- Joins an upright strut to a skid in a quadcopter's landing gear.
- Skid: a 16 mm aluminium tube that runs straight through.
- Strut: an 18 mm aluminium tube with a 0.6 mm wall, at 90° to the skid, their axes crossing. Its end stops 11.2 mm from the skid's axis.
- Neither tube may be drilled here.
- Hard landing: 162 N along the strut.
- The ground is 18 mm from the skid's axis.
- The joint must hold its angle and must not slip.
- Grass, dust and 0 to 40 °C.
- 80 a year, with little money for tooling.

Two crossing sockets with a clamp would need a costly mould. Printed in PA12 powder, they come as one piece with no tool.

The skid's sleeve is 40 mm long with a 16.2 mm bore. The strut's socket is 36.8 mm deep with an 18.2 mm bore. Both have walls of 2.9 mm, and the play leaves room for glue. The strut stands on the socket's floor: 162 N on its 33 mm² end is about 5 MPa.

A 2 mm slit runs from the skid's axis up through the whole socket. Two M3 screws cross it, 14.5 mm to each side of the strut's axis and 14 mm above the skid's. In that corner they miss both tubes, yet draw both bores shut. So they hold the tubes while the glue sets and back it up later.

An 11 mm web carries the screws and braces the corner. Hexagonal pockets keep the nuts from turning.

CAD program (build123d, mm):

```python
"""T-joint. Slit down to the skid, so that two screws pinch both tubes."""

import math
from build123d import *

UP = (Align.CENTER, Align.CENTER, Align.MIN)
DOWN = (Align.CENTER, Align.CENTER, Align.MAX)
SIDES = (1, -1)  # both ways along an axis
M3_CLEAR = 3.4
NUT_TRAP = 2.2
PRINT_PLAY = 0.2
LOWER_Z = 515
PINCH_H = 11
SLIT = 2
BALL_D = 36
SPLAY = 9
SKID_D = 16
STRUT_D = 18
STRUT_L = 487
LEG_L = (LOWER_Z - BALL_D / 2) / math.cos(math.radians(SPLAY))
BRACKET_FLOOR = 5
STRUT_FOOT = LEG_L - BRACKET_FLOOR - STRUT_L
TEE_L, TEE_H, TEE_SLEEVE_D, TEE_SOCKET_D, TEE_SCREW = 40, 48, 22, 24, (14.5, 14)


def facing(origin, way):
    """A place whose z axis points that way."""
    return Plane(origin, z_dir=way).location


def nut_trap():
    """The pocket that keeps a pinch nut from turning, and the way to it; z = 0 is the nut's seat."""
    with BuildPart() as trap:
        with BuildSketch():
            RegularPolygon((5.5 + PRINT_PLAY) / 2, 6, major_radius=False)
        extrude(amount=NUT_TRAP)
        with Locations((0, 0, NUT_TRAP)):
            Cylinder(3.7, 14, align=UP)
    return trap.part


screw_y, screw_z = TEE_SCREW
heads, nuts = ([facing((side * PINCH_H / 2, s * screw_y, screw_z), (side, 0, 0)) for s in SIDES] for side in SIDES)
with BuildPart() as tee:
    Cylinder(TEE_SLEEVE_D / 2, TEE_L, rotation=(90, 0, 0))
    with Locations((0, 0, TEE_H)):
        Cylinder(TEE_SOCKET_D / 2, TEE_H - 8, align=DOWN)
    chamfer(tee.edges().filter_by(GeomType.CIRCLE).filter_by(lambda e: e.is_closed and e.center().Z > 20 or abs(e.center().Y) > TEE_L / 2 - 0.1), 1)
    with Locations((0, 0, 8)):
        Cone(TEE_SLEEVE_D / 2 - 1, TEE_SOCKET_D / 2, 8, align=DOWN)
    with BuildSketch(Plane.YZ):
        Polygon((1 - TEE_L / 2, 5), (TEE_L / 2 - 1, 5), (TEE_L / 2 - 1, screw_z + 3), (9, screw_z + 16), (-9, screw_z + 16), (1 - TEE_L / 2, screw_z + 3), align=None)
    extrude(amount=PINCH_H / 2, both=True)
    with Locations(*nuts):
        Cylinder(4.4, NUT_TRAP, align=UP)
    with Locations(*[facing((0, s * TEE_L / 2, 0), (0, s, 0)) for s in SIDES]):
        CounterSinkHole((SKID_D + PRINT_PLAY) / 2, SKID_D / 2 + 0.6, TEE_L, 90)
    with Locations((0, 0, TEE_H)):
        CounterSinkHole((STRUT_D + PRINT_PLAY) / 2, STRUT_D / 2 + 0.7, TEE_H - STRUT_FOOT, 90)
    Box(SLIT, TEE_L + 2, TEE_H + 1, align=UP, mode=Mode.SUBTRACT)
    with Locations(*heads):
        Hole(M3_CLEAR / 2, PINCH_H)
        Cylinder(3.7, 10, align=UP, mode=Mode.SUBTRACT)
    with Locations(*nuts):
        add(nut_trap(), mode=Mode.SUBTRACT)

result = tee.part
```
